The main beam of a travelling bridge spans 4945 mm between two end plates, and a 19 mm flange closes each of its ends within that length.

Measure from its front vertical face. Two guide rails run along that face, 88 mm above and below mid-height, on seats 40 mm wide. A bellows surrounds the beam and leaves 256 mm behind the face, and 163 mm above and below mid-height. A guide tube, 35 mm square, must also fit on top, along the middle.

A carriage of 92 kg travels along the rails; keep the bend it causes under 0.2 mm. A 2 kW servo, 100 mm square, sits inside one end and needs air. 12 a year.

Bending limits this beam. An S235 tube of 250 x 250 x 8 gives 900 x 4945³ / (48 x 210,000 x 73.2 million) = 0.15 mm under the carriage at mid-span.

The square also fits its surroundings. The seats need 176 + 40 = 216 mm of flat, and 250 less two 16 mm corner radii leaves 218. On top, 125 + 35 = 160 mm stays within the bellows. Inside, 234 mm clears the motor and its plug.

Less the two flanges, the length is 4907 mm, within one bar. It is sawn square, drilled in a jig and painted after welding.

For the motor's air, eight 25 mm holes go through the top and eight through the bottom, centred 50 to 200 mm from the tube's end. They stand 70 mm either side of the middle, clear of the guide tube.

The model, in FreeCAD:

```python
"""Bridge core, drawn about its centre: the front face is at x = -125, z points up, and the motor sits in the +y end."""

import FreeCAD as App
import Part
from FreeCAD import Vector


def grid(first, second):
    return [(a, b) for a in first for b in second]


def pair(half, middle=0):
    return (middle - half, middle + half)


def row(start, pitch, count):
    return [start + pitch * k for k in range(count)]


T19 = 19.05
END_Y = (-2325, 2620)
BRIDGE_CORE = (250, 250, 8, 16)
BRIDGE_CORE_LENGTH = END_Y[1] - END_Y[0] - 2 * T19
VENT_D = 25


def rounded_bar(width, height, radius, length):
    """A bar along y, centred on the origin, with its four long edges rounded."""
    bar = Part.makeBox(width, length, height, Vector(-width / 2, -length / 2, -height / 2))
    long_edges = [e for e in bar.Edges if abs(e.Vertexes[0].Y - e.Vertexes[1].Y) > length / 2]
    return bar.makeFillet(radius, long_edges)


def box_section(tube, length):
    width, height, wall, radius = tube
    outside = rounded_bar(width, height, radius, length)
    inside = rounded_bar(width - 2 * wall, height - 2 * wall, radius - wall, length)
    return outside.cut(inside)


def pierce(shape, d, spots):
    """Holes right through, square to the XY plane."""
    box = shape.BoundBox
    drills = [Part.makeCylinder(d / 2, box.ZLength + 2, Vector(x, y, box.ZMin - 1)) for x, y in spots]
    return shape.cut(drills)


part = box_section(BRIDGE_CORE, BRIDGE_CORE_LENGTH)
part = pierce(part, VENT_D, grid(pair(70), row(BRIDGE_CORE_LENGTH / 2 - 50, -50, 4)))  # air for the X motor

result = part
Part.show(result)
```
